Eight of these hold the two end caps on a small air cylinder, and the customer's brackets are bolted to the cylinder through the same eight places. That makes 160,000 a year.

- Cap: an 8.2 mm hole through a 5.5 mm floor, at the bottom of a pocket 13.5 mm across and 7 mm deep. Nothing may stand above the cap's outer face, where the bracket lies.
- Barrel: M8 x 1 thread in aluminium, 12 mm deep, starting under the cap's floor.
- Bracket bolt: M5 class 8.8, on the same axis, reaching 12 mm below the cap's outer face and pulling about 6.2 kN when tight.
- Air pressure adds at most 223 N at each place, at 15 bar proof.
- It is tightened from outside, before the bracket goes on.
- Indoor air, 0 to 60 °C.

Two threads on one axis make this a hollow screw: M8 x 1 outside, M5 inside. The 6 mm hexagon socket tightens it and also lets the M5 bolt through. The inner thread begins under the socket, 4.7 mm below the cap's face, so the bolt engages 7.3 mm.

The bolt ends just above the barrel's thread, so the ring there carries its whole pull. It is 6.77 mm at the outer thread's root and 5 mm inside, 16.4 mm², which gives 380 MPa. I use 23MnB4 hardened to class 10.9.

At this volume the head and socket are cold formed and the outer thread is rolled, then the M5 is drilled and tapped; zinc plating follows hardening. The thread stops 2 mm short of the head, with a 0.4 mm radius beneath it. The head is 12.5 mm across and 6.8 mm high, 0.2 mm below the cap's face. A 15 mm shank puts 9.5 mm into the barrel.

The model, in OpenSCAD:

```openscad
// Cap screw. Hollow screw; z = 0 is the underside of its head.

$fn = 96;

EDGE_R = 0.4;
HEAD_D = 12.5;
HEAD_L = 6.8;
HEAD_R = 0.5;
SCREW_D = 8;
SCREW_PITCH = 1;
SCREW_L = 15;
RUN_OUT = 2;
SOCKET_AF = 6;
SOCKET_L = 4.5;
MOUNT_D = 5; // M5 mounting thread
MOUNT_PITCH = 0.8;
MOUNT_L = 12;
SHANK_D = SCREW_D - 0.65 * SCREW_PITCH;

eps = 0.01;

// Points of an arc around c, from angle a to angle b
function arc(c, r, a, b, n = 16) =
    [for (i = [0:n]) let (t = a + (b - a) * i / n) c + r * [cos(t), sin(t)]];

module screw() {
    rotate_extrude()
        polygon(concat(
            // Head and run-out
            [[0, HEAD_L]],
            arc([HEAD_D / 2 - HEAD_R, HEAD_L - HEAD_R], HEAD_R, 90, 0),
            arc([HEAD_D / 2 - HEAD_R, HEAD_R], HEAD_R, 0, -90),
            arc([SHANK_D / 2 + EDGE_R, -EDGE_R], EDGE_R, 90, 180),
            [[SHANK_D / 2, -RUN_OUT]],

            // Threaded length
            [
                [SCREW_D / 2, -RUN_OUT],
                [SCREW_D / 2, -SCREW_L + SCREW_PITCH / 2],
                [SCREW_D / 2 - SCREW_PITCH / 2, -SCREW_L],
                [0, -SCREW_L]
            ]
        ));
}

difference() {
    screw();

    // Hex socket and mounting thread
    translate([0, 0, HEAD_L - SOCKET_L])
        cylinder(d = SOCKET_AF / cos(30), h = SOCKET_L + eps, $fn = 6);
    translate([0, 0, -SCREW_L - eps])
        cylinder(d = MOUNT_D - MOUNT_PITCH, h = SCREW_L + HEAD_L + 2 * eps);
    translate([0, 0, HEAD_L - SOCKET_L - MOUNT_L])
        cylinder(d = MOUNT_D, h = MOUNT_L + eps);
}
```
